This tank takes up 15 litres of dirty water in a cleaning robot under a vacuum of up to 16 kPa, and 1,000 are needed a year. From the bulkhead's face, the robot's middle and the shelf's top, its room is 211 mm deep, 212 mm to each side and 237 mm high, with 6 mm kept below for feet and 6 mm at the rear for a camera and screw nuts, and the covers' rear corners narrow upward, to a 117 mm radius at the top about points 108 mm back and 95 mm aside. A lid seals on a flat top at 234 mm, on a band 3.5 to 11.5 mm outside an opening that spans 33.5 to 173.5 mm back and 160 mm to each side with 55 mm corners; 28 mm pipes enter the floor at (138.5, -72) and (147.5, 108), an 18 mm drain at (168.5, -12) and a 20 mm gauge at (38.5, 112).

The tank needs volume, no seams that could leak, and stiffness against suction. Rotomoulded HDPE gives a seamless body that stands dirty water and detergent, from a mould that 1,000 a year can pay for. Pipes and fittings can be welded to it.

It fills the room: 199 mm deep, 422 mm wide and 228 mm high. Rear corners of 80 mm follow the covers. Filled 207 mm deep, about 189 x 408 x 207 mm less corners and grooves leaves 15 litres.

At 16 kPa the front wall is drawn in with 0.42 x 0.23 x 16,000 = 1.5 kN. A flat plastic wall would buckle inward, so the walls are 5 mm thick and have upright grooves, 11 mm deep, at 70 mm pitch: six in front, and four between the rear corners. The mould opens fore and aft, which lets the grooves release.

The edges are rounded at 10 mm, so powder flows into them evenly. The mouth and the holes in the floor are milled after moulding, because rotomoulding doesn't hold such sizes.

The part in CadQuery (millimetres):

```python
"""Dirty tank.

x runs rearward from the robot's nose, y to its right from the middle, z up from the floor.
The bulkhead's face lies at x = 286.5, and the shelf's top at z = 394.
"""

import math
import cadquery as cq


def tan(degrees):
    return math.tan(math.radians(degrees))


def polar(radius, degrees):
    return radius * math.cos(math.radians(degrees)), radius * math.sin(math.radians(degrees))


DRAIN_Y = -12
NOZZLE = (581.5, -72)
TANK_Z, TANK_HALF, TANK_EDGE, TANK_RIB_EDGE, TANK_DRAFT = 400, 211, 10, 8, 1.2
DIRTY_TANK = (289, 488, 628, 20, 80, 5)  # front, rear, top, front and rear corners, wall; 15 litres
TANK_MOUTH, TANK_RIB, TANK_RIB_PITCH, TANK_RIB_Z = (320, 460, 160, 55), (16, 11), 70, (438, 590)  # the dirty tank's ribs: radius, depth
DRAIN = (455, DRAIN_Y)
DIRTY_GAUGE = (325, 112)
SUCTION_PIPE = (425, NOZZLE[1])
AIR_PIPE = (434, 108)
PIPE_D = 28


def plan(z, front, rear, half, front_r, rear_r, inset=0):
    """An outline from above, with its own corner radius at each end."""
    outline = (
        cq.Sketch()
        .rect(rear - front - 2 * inset, 2 * (half - inset))
        .vertices("<X")
        .fillet(front_r - inset)
        .reset()
        .vertices(">X")
        .fillet(rear_r - inset)
        .reset()
    )
    return outline.moved(cq.Location(cq.Vector((front + rear) / 2, 0, z)))


def tank_ribs(inset):
    """Upright grooves that stiffen the dirty tank's front and rear against the vacuum."""
    (r, deep), (low, high) = TANK_RIB, TANK_RIB_Z
    radius = r + inset
    run, rise = polar(radius, 45)
    groove = (
        cq.Workplane("XZ")
        .moveTo(0, low - radius)
        .threePointArc((run, low - rise), (radius, low))
        .lineTo(radius, high)
        .threePointArc((run, high + rise), (0, high + radius))
        .close()
        .revolve(360, (0, 0, 0), (0, 1, 0))
    )
    return [
        groove.rotate((0, 0, 0), (0, 0, 1), 90 - 90 * way).translate((x + way * (r - deep), (k - (count - 1) / 2) * TANK_RIB_PITCH, 0))
        for x, way, count in ((DIRTY_TANK[0], -1, 6), (DIRTY_TANK[1], 1, 4))
        for k in range(count)
    ]


def tank_skin(inset=0):
    """It is widest just over its lower edge. The dirty tank's mould opens along x, so its front and rear are upright."""
    front, rear, top, front_r, rear_r, _ = DIRTY_TANK
    lean = (top - TANK_Z - 2 * TANK_EDGE) * tan(TANK_DRAFT)
    edge = [(TANK_EDGE - rise, TANK_EDGE - run) for run, rise in (polar(TANK_EDGE - inset, a) for a in (90, 55, 25, 0))]
    rows = [(TANK_Z + dz, more, 0) for dz, more in edge] + [(top - dz, more + lean, lean) for dz, more in edge[::-1]]
    outlines = [plan(z, front - out, rear + out, TANK_HALF, front_r, rear_r, more) for z, more, out in rows]
    skin = cq.Workplane("XY").placeSketch(*outlines).loft(ruled=True)
    for rib in tank_ribs(inset):
        skin = skin.cut(rib)
    return (
        skin.faces("%CYLINDER or %SPHERE")
        .edges()
        .filter(lambda e: min(abs(e.Center().x - x) for x in (front + inset, rear - inset)) < 0.01)
        .fillet(TANK_RIB_EDGE - inset)
    )


# x, y and diameter of each round opening
tank_ports = [(*SUCTION_PIPE, PIPE_D), (*AIR_PIPE, PIPE_D), (*DRAIN, 18), (*DIRTY_GAUGE, 20)]

top, wall = DIRTY_TANK[2], DIRTY_TANK[5]
hollow = tank_skin().cut(tank_skin(wall))
for x, y, d in tank_ports:
    hollow = hollow.cut(cq.Workplane("XY", origin=(x, y, TANK_Z - 1)).circle(d / 2).extrude(wall + 2))

mouth = cq.Workplane("XY").placeSketch(plan(top + 1, *TANK_MOUTH, TANK_MOUTH[3])).extrude(-wall - 2)

result = hollow.cut(mouth)
```
